This shaft drives the chain of a chip conveyor. Measure along it from the middle between the two side plates, whose outer faces are at -85 and +85 mm. Both plates have 34 mm holes, and the shaft must go in with its keys fitted.

- At 0: a chain sprocket, 81.2 mm pitch diameter, 24 mm keyed bore, hub 30 mm long.
- From -118 to -87: a bearing insert with a 20 mm bore.
- From +89 to +173: the gear motor's hollow shaft, 24 mm keyed bore. It also supports this end.

Both keys are 8 x 7 x 25 mm. The motor turns at 28 rpm with 75 N m, and can reach 150 N m if the chain jams. Oil and fine chips are about. We need 24 a year.

Sprocket and motor both have 24 mm bores, so the shaft keeps that diameter from the bearing to the motor end. It steps down to 20 mm at -87, and the shoulder rests against the bearing insert. The ends are at -120 and +165, 285 mm overall, so the shaft stops 8 mm inside the hollow shaft's far end.

The keyseats are 4 mm deep, at 0 and +130, the second near the middle of the hollow shaft. The keys stand 3 mm proud, which makes 15 mm from the axis, and the plates' holes give 17.

A jam is the worst case. 150 N m on a 40.6 mm radius pulls 3.7 kN, which bends the shaft with about 210 N m at the sprocket. At the keyseat that is near 195 N/mm². C45 takes it unhardened; mild steel would have little left once torsion is added. It is turned from both ends, then the keyseats are milled.

CAD program (FreeCAD, mm):

```python
"""Head shaft."""

import FreeCAD as App
import Part
from FreeCAD import Vector

EDGE = 0.5  # the chamfer on turned corners
SHAFT_END, KEY = 24, (8, 7, 25)  # keyed shaft 24
CONVEYOR_X = (330, 500)
HEAD_SHAFT_KEYS = (0, 130)  # under the sprocket and in the gear motor


def turned(profile):
    """A closed profile of (diameter, z), turned about z."""
    points = [Vector(d / 2, 0, z) for d, z in profile]
    section = Part.Face(Part.makePolygon(points + points[:1]))
    return section.revolve(Vector(0, 0, 0), Vector(0, 0, 1), 360)


def keyseat(z, d=SHAFT_END, key=KEY, depth=4):
    x, r = d / 2 - depth, key[0] / 2
    low, high = z - key[2] / 2 + r, z + key[2] / 2 - r
    a, b = Vector(x, r, low), Vector(x, r, high)
    c, e = Vector(x, -r, high), Vector(x, -r, low)
    slot = Part.Wire([
        Part.makeLine(a, b),
        Part.Arc(b, Vector(x, 0, high + r), c).toShape(),
        Part.makeLine(c, e),
        Part.Arc(e, Vector(x, 0, low - r), a).toShape(),
    ])
    return Part.Face(slot).extrude(Vector(depth + 1, 0, 0))


half = (CONVEYOR_X[1] - CONVEYOR_X[0]) / 2
start, shoulder, end = -half - 35, -half - 2, half + 80
shaft = turned([
    (0, start),
    (20 - 2 * EDGE, start),
    (20, start + EDGE),
    (20, shoulder),
    (SHAFT_END - 2 * EDGE, shoulder),
    (SHAFT_END, shoulder + EDGE),
    (SHAFT_END, end - EDGE),
    (SHAFT_END - 2 * EDGE, end),
    (0, end),
])
for z in HEAD_SHAFT_KEYS:
    shaft = shaft.cut(keyseat(z))

result = shaft
Part.show(result)
```
